- Joins a belt pulley to the hollow input hub of a gearbox, coaxially.
- Datum: the pulley's lower face; heights upward in mm.
- Pulley: aluminium, bore 10 H7, from 0 to 13.
- Hub: steel, 17 outside, its end face at 20.5. Its bore is 10.4 wide up to 31.5, then 10.0 up to 43.5. Ball bearings sit on the hub outside.
- A 2 mm sensor rod runs through the middle at a different speed. At the lower end it is guided by a ball bearing, 6 outside and 3 wide.
- Torque: 0.6 N m at peak, either way; speed about 9,600 rpm. The belt pulls with about 31 N at height 6.5.
- The joint must run true and have no play. 100 a year.

Keys or set screws would put this small, fast part out of balance, so it drives by press fits at both ends. It is turned from 42CrMo4 and its two seats are ground.

The upper seat is 10.028 mm and reaches 22 mm into the hub, where about 10.5 mm of it grips. Even at an interference of only 0.004 mm the pressure is about 22 MPa, and friction holds 0.12 × 22 × π × 10² × 10.5/2 = 4,350 N mm. That is some seven times the 0.6 N m needed.

The lower seat is 10.04 mm, a little tighter for the aluminium pulley.

Between the seats a 14 mm collar, 7.5 mm long, stops both neighbours and sets the pulley's height. It also takes the pressing force.

A 5 mm bore leaves the rod 1.5 mm all round. At the bottom it opens to 6.03 mm, 3 mm deep, where the guide bearing is bonded in flush.

The model, in CadQuery:

```python
"""Adapter."""

from math import hypot
import cadquery as cq

LEAD = 0.5  # lead-in chamfer
EDGE = 0.3  # chamfer of small pieces
PRESS = 0.02
DRIVE_PRESS = 0.028  # upper seat (r6), which carries the torque into the input hub by friction alone
PLATE_Z, PLATE_T = 36, 5
DECK = PLATE_Z + PLATE_T
ADAPTER_D, ADAPTER_COLLAR_D, ADAPTER_IN_HUB, ADAPTER_BORE = 10, 14, 22, 5
PULLEY_SEAT_D = ADAPTER_D + 2 * PRESS
PULLEY_Z, PULLEY_W = 22, 10
LARGE_FLANGE = (44, 1.5)
ADAPTER_Z = PULLEY_Z - LARGE_FLANGE[1]
GUIDE_SEAT_D = 6.03
GUIDE_W = 3


def chamfered(points):
    """A closed outline; a corner with a third number is cut back so far along both its edges."""
    out = []
    for before, p, after in zip([points[-1], *points], points, [*points[1:], points[0]]):
        for q in (before, after) if len(p) > 2 else ():
            share = p[2] / hypot(q[0] - p[0], q[1] - p[1])
            out.append((p[0] + (q[0] - p[0]) * share, p[1] + (q[1] - p[1]) * share))
        out += [p] if len(p) == 2 else []
    return out


def half_section(*points):
    """The sketch of a turned piece from (radius, z) or (radius, z, chamfer)."""
    return cq.Workplane("XZ").polyline(chamfered(points)).close()


seat, low, high = (ADAPTER_D + DRIVE_PRESS) / 2, PULLEY_W + 2 * LARGE_FLANGE[1], DECK - ADAPTER_Z
top = high + ADAPTER_IN_HUB
adapter = half_section(
    (GUIDE_SEAT_D / 2, 0, EDGE),
    (PULLEY_SEAT_D / 2, 0, LEAD),
    (PULLEY_SEAT_D / 2, low),
    (ADAPTER_COLLAR_D / 2, low, EDGE),
    (ADAPTER_COLLAR_D / 2, high, EDGE),
    (seat, high),
    (seat, top, LEAD),
    (ADAPTER_BORE / 2, top),
    (ADAPTER_BORE / 2, GUIDE_W),
    (GUIDE_SEAT_D / 2, GUIDE_W),
).revolve(360, (0, 0), (0, 1))

result = adapter
```
